Between the enamelled wires and the steel of a stator slot lies this insulation, which must stand 230 V drive pulses, a 1,500 V test and 140 C. Measured from the motor's axis, the slot runs from radius 26.2 mm, where it is 4.6 mm wide, to 42.5 mm, where it is 10.3 mm wide with 0.6 mm corners; the stack is 76 mm long, and the coils run straight for another 3 mm at each end before they bend. Wires enter through a 2.4 mm mouth on the inner side, which a separate piece closes afterwards, and with 18 slots in each motor the need is 54,000 a year.

The slot is open only toward the bore, so the liner is a U that covers the floor and both flanks. I use aramid card 0.25 mm thick, which keeps its strength at 140 C and takes little room from the copper. It is cut flat on a steel-rule die and folded hot over a form, so that it keeps its shape while the wires go in.

The legs follow the slot's taper with 0.03 mm of play and stop 0.1 mm short of the tooth tips. They leave the mouth free for the wires, and give the closing piece something to lap.

The likeliest place for a fault is the stack's sharp end, where the wire leaves the steel. The liner therefore stands out 2.5 mm at each end, 81 mm in all, and still ends before the coils begin to bend.

CAD program (build123d, mm):

```python
"""Slot liner."""

import math
from build123d import *

LAMINATION_THICK, LAMINATIONS = 0.5, 152
STACK_LONG = LAMINATIONS * LAMINATION_THICK
SLOTS = 18
SLOT_PITCH = 360 / SLOTS
TOOTH_WIDE = 4.6
SLOT_TOP = 26.2
SLOT_FLOOR = 42.5
SLOT_CORNER = 0.6
PAPER, PAPER_PLAY, CUFF = 0.25, 0.03, 2.5
LINER_TOP = SLOT_TOP + 0.1


def slope(angle):
    return math.tan(math.radians(angle))


def rounded_outline(corners, plane=Plane.XY):
    """A closed sketch through corners (x, y, radius)."""
    with BuildSketch(plane) as outline:
        with BuildLine():
            Polyline(*[corner[:2] for corner in corners], close=True)
        make_face()
        for x, y, radius in corners:
            if radius:
                fillet(outline.vertices().sort_by_distance((x, y, 0))[0], radius)
    return outline.sketch


def slot_half_width(radius, inset=0.0):
    """Slots taper, so that the teeth between them have parallel sides."""
    return radius * slope(SLOT_PITCH / 2) - (TOOTH_WIDE / 2 + inset) / math.cos(math.radians(SLOT_PITCH / 2))


def slot_corners(top, floor, inset=0.0, top_round=0.0, floor_round=0.0):
    """The part of the slot on +x that lies between two radii."""
    narrow, wide = slot_half_width(top, inset), slot_half_width(floor, inset)
    return [(top, -narrow, top_round), (floor, -wide, floor_round), (floor, wide, floor_round), (top, narrow, top_round)]


outer, inner = PAPER_PLAY, PAPER_PLAY + PAPER
outside = slot_corners(LINER_TOP, SLOT_FLOOR - outer, outer, 0, SLOT_CORNER - outer)
inside = slot_corners(LINER_TOP, SLOT_FLOOR - inner, inner, 0, SLOT_CORNER - inner)
with BuildPart() as liner:
    extrude(rounded_outline(outside + inside[::-1]), STACK_LONG / 2 + CUFF, both=True)

result = liner.part
```
